Inside a watertight case a notebook computer of 1.4 kg lies on a removable shelf above the wiring. Datum: the middle of the case, x along its 225 mm side, y along its 300 mm side; sizes in mm.

- Two steel flanges carry the shelf, at y = ±60 to ±82 over x = ±112. Their bends round off the inner 4, so they are flat from y = ±64 on.
- Two upright plywood rails, 9 thick and 164 long, stand along the ends at x = ±112. Each has two tenons, 30 long, at y = ±30, and brings down 850 N.
- On both walls at y = ±150, fittings 37 wide sit at x = −64 and 71. With their leads they reach 16 inward.
- Under water these two walls are pressed inward and need a prop.
- Leads to the lid rise at the +x wall, at y = ±102, in a space 24 wide.
- It must lift out by hand, with nothing wired to it.

One is built a year.

The rails stand partly over the steel flanges, so their load passes straight through the shelf: 425 N on the 9 × 18 mm that lies flat is 2.6 MPa. Plywood 6 mm thick is enough, and a laser cuts the whole outline.

The main area is 224 × 266 mm, which leaves 17 mm beside the wall fittings. Between the fittings, from x = −42 to 49, a tongue widens the shelf to 299 mm. It ends 0.5 mm from each of these walls and props it once the water presses.

Notches 9 mm deep and 30.2 mm long take the rails' tenons at the two ends. At the +x edge, two ways 28 mm wide and 22 mm deep let the lid's leads pass, so the shelf comes out without unplugging them. Four 20 mm holes take the fingers once the computer is off.

CAD program (OpenSCAD, mm):

```openscad
// Deck. Lies loose on the braces with nothing wired to it, and lifts out by its finger holes.

$fn = 96;

CASE_Y = 300;
DECK_X = 224;
DECK_Y = 266;
DECK_T = 6;
DECK_WAY_Y = 102;
DECK_WAY = [22, 28];
DECK_TONGUE_X = [-42, 49];  // between the sockets the deck props the side walls
DECK_RAIL_T = 9;
TENON_Y = 30;
TENON_L = 30;
SIDES = [-1, 1];

module rounded_rectangle(x, y, r) {
    offset(r = r)
        square([x - 2 * r, y - 2 * r], center = true);
}

module outline() {
    difference() {
        union() {
            rounded_rectangle(DECK_X, DECK_Y, 12);
            translate([(DECK_TONGUE_X[0] + DECK_TONGUE_X[1]) / 2, 0])
                rounded_rectangle(DECK_TONGUE_X[1] - DECK_TONGUE_X[0], CASE_Y - 1, 4);
        }
        for (side = SIDES)  // ways for the leads to the lid
            translate([DECK_X / 2, side * DECK_WAY_Y])
                rounded_rectangle(2 * DECK_WAY[0], DECK_WAY[1], 6);
        for (x = SIDES, y = SIDES)
            translate([x * DECK_X / 2, y * TENON_Y])
                square([2 * DECK_RAIL_T, TENON_L + 0.2], center = true);
        for (i = [0:3])
            translate([(i - 1.5) * 34, 26])
                circle(10);
    }
}

linear_extrude(DECK_T)
    outline();
```
